- This crosspiece tops a two-legged stand under one end of a belt conveyor.
- Both legs are 60 mm wide along the conveyor and 30 mm deep across it. Their middles are 370 mm apart, and their tops are level.
- Each leg's top has two M8 threads, 16.5 mm deep, 15 mm each side of its middle along the conveyor.
- Two conveyor rails, 40 mm wide, rest on the crosspiece. Their middles lie 35 mm inward of the legs' middles. A slot in each rail's underside holds M6 nuts.
- The rails' undersides are 30 mm above the legs' tops, and must lie flat.
- Load: conveyor and tray station weigh about 30 kg. Allow all of it, 294 N, on one stand.
- Indoors, 10 to 40 °C, two shifts a day.
- 120 a year.

Legs screw on from above and rails from below, so the same bar needs heads sunk into both faces. Slotted 6063-T6 section, 60 x 30 mm, has slots 9 mm deep there already. I saw it to 400 mm, flush with the legs' outer faces, drill it and anodise it.

The M8 holes lie 15 mm from each end. Counterbores of 14 mm, 9 deep, put the heads on the slots' floors, 1 mm below the top. They end 8 mm short of the rails, which therefore lie flat.

The M6 holes lie 50 mm from each end and are counterbored from below, 11 mm wide. They clear the legs by 14.5 mm, so a key reaches them with the stand assembled.

Each rail bears close to a leg, which keeps bending small: 147 N x 35 mm = 5.1 N m. The hole pattern is symmetrical, so the bar can be turned end for end. Its ends carry no threads, because nothing is bolted to them.

The part in build123d (millimetres):

```python
"""Stand head, drawn on end: z runs along the bar from one end, x lies along the conveyor and y points down."""

import math
from types import SimpleNamespace as Sizes
from build123d import *

RIGHT = (1, 0, 0)
BACK = (0, 1, 0)
FRONT = (0, -1, 0)
UP = (0, 0, 1)
DOWN = (0, 0, -1)
SIDES = (-1, 1)
CUT = Mode.SUBTRACT
CLEAR = {2.5: 2.9, 3: 3.4, 4: 4.5, 5: 5.5, 6: 6.6, 8: 9}
COUNTERBORE = {2.5: 5, 3: 6, 4: 7.5, 5: 9.5, 6: 11, 8: 14}
SERIES_30 = Sizes(cell=30, mouth=8.2, lip=2.2, room=16.5, depth=9, web=1.4, core=6.8, bolt=6, nut=16)
CELL, CORE_THREAD = SERIES_30.cell, 8
CORES = (-CELL / 2, CELL / 2)
SEAT = CELL - SERIES_30.depth  # what a bolt passes when its head lies on a slot's floor
STAND_Y = (363, 733)
RAIL_Y = (398, 698)


def facing(point, way, along=None):
    """A place whose z points that way, and whose x lies along."""
    return Plane(point, x_dir=along, z_dir=way).location


def mirrored(half):
    """A symmetric outline from its right half."""
    return half + [(-p[0], *p[1:]) for p in reversed(half)]


def outline(points):
    """A sketch through (u, v) or (u, v, corner radius)."""
    with BuildSketch() as sketch:
        Polygon(*[p[:2] for p in points], align=None)
        for radius in sorted({p[2] for p in points if len(p) > 2}):
            corners = [p[:2] for p in points if p[2:] == (radius,)]
            fillet([v for v in sketch.vertices() if any(math.dist((v.X, v.Y), c) < 1e-4 for c in corners)], radius)
    return sketch.sketch


def prism(sketch, axis, span, mode=Mode.ADD):
    """Extrudes a sketch in (y, z), (x, z) or (x, y) along the remaining axis."""
    plane, way = {"x": (Plane.YZ, RIGHT), "y": (Plane.XZ, BACK), "z": (Plane.XY, UP)}[axis]
    extrude(Pos(Vector(way) * min(span)) * plane.location * sketch, amount=abs(span[1] - span[0]), dir=way, mode=mode)


def bosses(spots, way, d, length, mode=Mode.ADD):
    with Locations(*[facing(spot, way) for spot in spots]):
        Cylinder(d / 2, length, align=(Align.CENTER, Align.CENTER, Align.MIN), mode=mode)


def holes(spots, way, d, depth):
    bosses(spots, way, d, depth, CUT)


def counterbored(spots, way, d, depth, grip):
    """Holes for cap screws that leave grip under the head."""
    holes(spots, way, CLEAR[d], depth)
    holes(spots, way, COUNTERBORE[d], depth - grip)


def slotted_section(s):
    """Two cells wide in x, with six slots, two cores and a void between them."""
    half = s.cell / 2
    slot = outline(mirrored([(s.mouth / 2, half + 1), (s.mouth / 2, half - s.lip), (s.room / 2, half - s.lip),
                             (s.room / 2, s.room / 2 + s.web), (half - s.depth - s.web, half - s.depth)])[::-1])
    neck, belly, skin = half - s.room / 2 - 1.8, s.depth, half - 2
    void = outline(mirrored([(neck, -skin), (neck, neck - half + s.web), (belly, belly - half + s.web),
                             (belly, half - belly - s.web), (neck, half - neck - s.web), (neck, skin)]))
    eye = half - s.room / 2 - 3.2
    with BuildSketch() as section:
        RectangleRounded(2 * s.cell, s.cell, s.cell / 15)
        with Locations(*[Location((side * half, 0), turn) for side in SIDES for turn in (0, 180, -90 * side)]):
            add(slot, mode=CUT)
        add(void, mode=CUT)
        with Locations(*[(side * half, 0) for side in SIDES]):
            Circle(s.core / 2, mode=CUT)
        if eye > 3:
            with GridLocations(2 * s.cell - 3.2 - eye, s.cell - 3.2 - eye, 2, 2):
                RectangleRounded(eye, eye, 1, mode=CUT)
    return section.sketch


def slotted(s, length, tapped_ends=()):
    """A slotted section along z; the cores are tapped M8 at the ends named by their z."""
    prism(slotted_section(s), "z", (0, length))
    for end in tapped_ends:
        holes([(side * s.cell / 2, 0, end) for side in SIDES], DOWN if end else UP, CORE_THREAD, 16.5)


start = STAND_Y[0] - CELL / 2
with BuildPart() as head:
    slotted(SERIES_30, STAND_Y[1] - STAND_Y[0] + CELL)
    counterbored([(x, -CELL / 2, y - start) for x in CORES for y in STAND_Y], BACK, 8, CELL, SEAT)
    counterbored([(x, CELL / 2, y - start) for x in CORES for y in RAIL_Y], FRONT, 6, CELL, SEAT)

result = head.part
```
